A small servo moves a model aircraft's aileron through a rod, and this is that rod. Two go in each aircraft, 6,000 a year.

- The servo arm is 1.5 mm thick with a 1.6 mm hole, 17 mm from the servo's axis. The servo's peak torque is 0.35 N m, and the arm swings up to 30° each way from square to the rod.
- From that hole to the pin at the aileron is 70.1 mm.
- A clevis sits on the pin. Its end is 24 mm from the pin, threaded M1.6, and should grip 7 mm of thread. Its axis runs 3 mm to one side of the servo arm's middle plane.
- The slot round the servo arm gives 4.3 mm to each side of that plane.
- The rod must stay in the arm without a separate clip, push as well as pull, and allow the length to be trimmed. It works outdoors.

The arm's lever is shortest at full swing, so the peak force is 0.35 / (0.017 x cos 30°) = 24 N. A 1.4 mm wire pinned over 70 mm buckles at about 73 N, so it pushes with a margin of three.

A Z-bend holds the rod in the arm with nothing added. The wire passes through the hole, steps 6 mm sideways and ends in a 5 mm tail. With 2.1 mm bend radii, 1.8 mm stays straight across the 1.5 mm arm. The tail reaches 3.7 mm from the arm's plane, inside the slot.

The step puts the pull 3 mm off the arm: 24 x 3 / 0.27 mm³ = 270 N/mm² in bending. Soft 304 would yield near that, so the wire is hard-drawn. It also needs no coating outdoors.

The far end has 8 mm of M1.6 thread, larger than the wire, so it is rolled and not cut. The clevis grips 7 mm of it, and turning it trims the length.

CAD program (build123d, mm):

```python
"""Aileron rod."""

import math
from build123d import *

def slope(degrees):
    return math.tan(math.radians(degrees))


WING_Z = 70
SPAR_Z = 82
TAPE_GROOVE = 1.2
HINGE_Z = WING_Z + TAPE_GROOVE
AILERON_ROD_RUN = 70
HORN_HOLES = (24.5, 20.25)
ARM_HOLES = (17, 15, 11)
ROD_D, ROD_JOG, ROD_BEND_R, ROD_TIP, ROD_THREAD = 1.4, 6, 2.1, 5, 8
CLEVIS_LONG = 24
CLEVIS_GRIP = 7


def peg(at, along, d, length, draft=0):
    """A round pin or hole from at; with draft it narrows as it goes."""
    plane = Plane(at, z_dir=along)
    return Solid.make_cone(d / 2, d / 2 - length * slope(draft), length, plane) if draft else Solid.make_cylinder(d / 2, length, plane)


FORE = (0, -1, 0)
AILERON_ROD_RISE = HINGE_Z + HORN_HOLES[0] - SPAR_Z - ARM_HOLES[0]
AILERON_ROD = math.hypot(AILERON_ROD_RUN, AILERON_ROD_RISE)
run = AILERON_ROD

end = run - CLEVIS_LONG + CLEVIS_GRIP
with BuildPart() as rod:
    with BuildLine() as path:
        FilletPolyline((-ROD_JOG / 2, -ROD_TIP), (-ROD_JOG / 2, 0), (ROD_JOG / 2, 0), (ROD_JOG / 2, end), radius=ROD_BEND_R)
    with BuildSketch(Plane.XZ.offset(ROD_TIP)):
        with Locations((-ROD_JOG / 2, 0)):
            Circle(ROD_D / 2)
    sweep(path=path.line)
    add(peg((ROD_JOG / 2, end, 0), FORE, 1.6, ROD_THREAD))  # M1.6

result = rod.part
```
